A robot's camera hangs from one side of its tilt drive. Design the arm between them.

Datum: the tilt axis at the drive hub's face; "out" is toward the camera.
- Hub: four M3 threads on a 19.6 mm circle, square to the axes, and a 12 mm shaft end standing 2.5 mm out.
- Camera mount: 26 mm foot, 1/4-20 screw from below, 49 out and 9 behind, seated 39 below the axis.
- Lamp carrier, under the same seat: M4 screws at 32.5 and 65.5 out, 9 ahead.
- The camera's side begins 7.5 out, and a 4 mm lead runs down in that gap.
- Two 7 mm conduits arrive from below and behind, falling rearward at 22.5°, and need an M3 clip. The leads then follow the rear edge and need tying.

Total load is 0.64 kg, 45 out. Nothing may swing beyond 60 mm from the axis. Outdoor use, 100 a year.

The gap beside the camera decides the thickness: 7.5 mm less a 4 mm lead leaves 3.5. I take 3 mm 5052, laser-cut and bent once into an L, with a 4.5 mm inside radius.

The L is 37 mm wide. At the bend the load gives 6.3 N x 45 mm = 283 N mm on a 37 x 3 mm section, or 5 MPa, so knocks have plenty in hand.

The base is 73 mm long with its top 39 mm below the axis. Its farthest corner swings at 47 mm.

A 12.2 mm hole centres the upright on the shaft, with four 3.4 mm holes round it. The base has a 6.6 mm hole for the mount and two of 4.5 mm for the lamp carrier.

Behind the axis the upright's top edge slopes down at 22.5°, so a clip astride it lines up with the conduits. Two holes near the base's rear edge take cable ties.

The part in build123d (millimetres):

```python
"""Camera bracket."""

import math
from build123d import *

SIDES = (-1, 1)
M3_CLEAR = 3.4
M4_CLEAR = 4.5
CLIP_W = 10
HUB_CIRCLE = 19.6
TIE_T = 1
HUB_HOLES = [(x * HUB_CIRCLE / 8 ** 0.5, y * HUB_CIRCLE / 8 ** 0.5) for x in SIDES for y in SIDES]
BRACKET_T, BRACKET_L, BRACKET_TOP, BRACKET_DROP, BRACKET_BEND = 3, 73, 20, 42, 4.5
BRACKET_FRONT, BRACKET_REAR, BRACKET_CORNER, BRACKET_BORE = 15, 22, 3, 12.2
FOOT_X = -49
FOOT_PITCH = 33
FOOT_Y = -9
MOUNT_Y = 9
MOUNT_HOLE = 6.6
BRACKET_SLOPE = 22.5  # the upright's top edge falls to the rear, and a clip astride it aims both conduits down and back
TWIN_CLIP_AT = Pos(0, BRACKET_TOP) * Rot(0, 0, -BRACKET_SLOPE) * Pos(20, -CLIP_W / 2)
CORNER_TIE_X, INNER_TIE_X, EDGE_TIE_Y = -68, -19, 17  # ties round the bracket's rear edge


def strip(points, t, inside=None):
    """Section of sheet along its middle line; unless one is given, the inside radius is one thickness."""
    with BuildSketch() as section:
        with BuildLine():
            FilletPolyline(*points, radius=(inside or t) + t / 2)
        trace(line_width=t)
    return section.sketch


FOOT_HOLES = [(FOOT_X + x * FOOT_PITCH / 2, FOOT_Y) for x in SIDES]
EDGE_TIE_HOLES = [(x, EDGE_TIE_Y - TIE_T / 2) for x in (CORNER_TIE_X, INNER_TIE_X)]
SLOPE_END = BRACKET_TOP - BRACKET_REAR * math.tan(math.radians(BRACKET_SLOPE))

mid = BRACKET_T / 2
with BuildPart() as bracket:
    with BuildSketch(Plane.XZ.offset(BRACKET_FRONT)):
        add(strip([(-mid, BRACKET_TOP), (-mid, mid - BRACKET_DROP), (-BRACKET_L, mid - BRACKET_DROP)], BRACKET_T, BRACKET_BEND))
    extrude(amount=BRACKET_FRONT + BRACKET_REAR, dir=(0, 1, 0))
    with BuildSketch(Plane.YZ):
        Polygon((0, BRACKET_TOP), (BRACKET_REAR, SLOPE_END), (BRACKET_REAR, BRACKET_TOP), align=None)
    extrude(amount=-BRACKET_T, mode=Mode.SUBTRACT)
    fillet(bracket.edges().filter_by(Axis.X).filter_by_position(Axis.Z, 0, BRACKET_TOP + 1) + bracket.edges().filter_by(Axis.Z).group_by(Axis.X)[0], BRACKET_CORNER)
    with BuildSketch(Plane.YZ):
        Circle(BRACKET_BORE / 2)
        with Locations(*HUB_HOLES, TWIN_CLIP_AT):
            Circle(M3_CLEAR / 2)
    extrude(amount=-BRACKET_T, mode=Mode.SUBTRACT)
    with Locations(*FOOT_HOLES):
        Hole(M4_CLEAR / 2)
    with Locations((FOOT_X, MOUNT_Y)):
        Hole(MOUNT_HOLE / 2)
    with Locations(*EDGE_TIE_HOLES):
        Hole(M3_CLEAR / 2)

result = bracket.part
```
